This is the upper flange of a welded box arm that carries a 500 kg ladle. The arm runs out from a vertical hinge tube, then slopes down at 45° to a vertical front plate.

Datum: x from the hinge's axis, z from the arm's straight underside.

- Outer face: from z = 216 at the hinge tube straight to x = 1,600, z = 120, then down at 45° toward x = 1,841, z = -121.
- Hinge tube: 133 mm outside diameter, vertical, welded to this part.
- Side plates: 117 mm apart inside; their edges run 5 mm below the outer face, for a fillet weld along each side.
- Front plate: 8 mm thick, outer face at x = 1,841; it needs a full seam with this part.
- Bending moment: 15 kN m at the tube, 4.5 kN m at x = 1,600, with this flange in tension.

Sixty a year, painted after welding.

If the flanges took all the bending, this one would pull 15e6 / 208 = 72 kN at the tube. A strip 117 × 8 mm in S355 then carries 77 MPa, and 43 MPa at the knee. At the tube the side plates share the load, so the real stress is lower. At the knee it is higher: the pull bends the middle of the strip inward, and the load moves to its edges and the side plates. Those two, 8 mm thick and at least 110 mm deep, would bear the 4.5 kN m alone with 4.5e6 / (2 × 8 × 110² / 6) = 139 MPa, still far below the 355 MPa at which S355 yields.

I cut the strip by laser and bend it once, by 41.5°, over an inner radius of 18 mm. Two strips welded at the knee would put a seam straight across the tension side.

One end is scalloped to the hinge tube with 0.2 mm to spare. The laser cuts square to the plate, which slopes 3.5°, so the weld also bridges about half a millimetre through the thickness. The other end stops 3.4 mm short of the outer corner. There it meets the front plate at the inner edges only, and the joint opens into a V for the seam.

CAD program (build123d, mm):

```python
"""Arm top. x runs out from the hinge's axis and y up, with the arm's underside at y = 1292; z runs across the arm."""

from math import radians, sqrt, tan
from build123d import *

ARM_L = 1765
WELD_GAP = 0.2
ARM_W, ARM_T, ARM_BEND_R, STUB_L = 133, 8, 18, 152
ARM_ROOT_TOP = 1508
ARM_KNEE_TOP = 1412
KNEE_OUTER = 165
ROUND_T = 15
ROUND_Z = 1065
ARM_INSIDE, STUB_Z = ARM_W - 2 * ARM_T, ROUND_Z + ROUND_T
ARM_TIP = sqrt((ARM_W / 2) ** 2 - (ARM_INSIDE / 2) ** 2)
ARM_OVER = [(ARM_L + STUB_L / 2, STUB_Z), (ARM_L + STUB_L / 2, ARM_KNEE_TOP - KNEE_OUTER - STUB_L / 2), (ARM_L - KNEE_OUTER, ARM_KNEE_TOP), (ARM_TIP + 0.5, ARM_ROOT_TOP)]
KNEE_SETBACK = ARM_T * tan(radians(22.5)) + WELD_GAP / 2  # top and front meet at their inner edges, and open into a V for the seam
ARM_TOP_LINE = [Vector(ARM_OVER[1]) + Vector(0, KNEE_SETBACK).rotate(Axis.Z, 45), *ARM_OVER[2:]]
CUT = Mode.SUBTRACT


def outline(points, radii=None):
    """A closed sketch through the points; radii rounds the corners named by their number."""
    face = Face(Wire.make_polygon(points))
    for k, radius in (radii or {}).items():
        face = face.fillet_2d(radius, [min(face.vertices(), key=lambda v: (Vector(v) - Vector(points[k])).length)])
    return face if face.normal_at().Z > 0 else -face


def beside(line, by):
    """The line's points, moved to its left."""
    points = [Vector(p) for p in line]
    left = [Vector(0, 0, 1).cross(b - a).normalized() for a, b in zip(points, points[1:])]
    return [p + (m + n) * (by / (1 + m.dot(n))) for p, m, n in zip(points, left[:1] + left, left + left[-1:])]


def bent_section(line, t, radius):
    """The edge of a bent plate: one face follows the line, the metal lies to the left, radius is the inner one."""
    points, radii = [Vector(p) for p in line], {}
    for k in range(1, len(points) - 1):
        turns_left = (points[k] - points[k - 1]).cross(points[k + 1] - points[k]).Z > 0
        radii[k], radii[2 * len(points) - 1 - k] = (radius + t, radius) if turns_left else (radius, radius + t)
    return outline(points + beside(line, t)[::-1], radii)


line = ARM_TOP_LINE
root = ARM_OVER[-1]
inward = ARM_OVER[-2]

way = (Vector(inward) - Vector(root)).normalized()
with BuildPart() as part:
    extrude(bent_section(line, ARM_T, ARM_BEND_R), ARM_INSIDE / 2, both=True)
    with Locations(Plane(Vector(root) - way * ARM_TIP, z_dir=way.cross(Vector(0, 0, 1)))):
        Cylinder(ARM_W / 2 + WELD_GAP, 4 * ARM_T, mode=CUT)

result = part.part
```
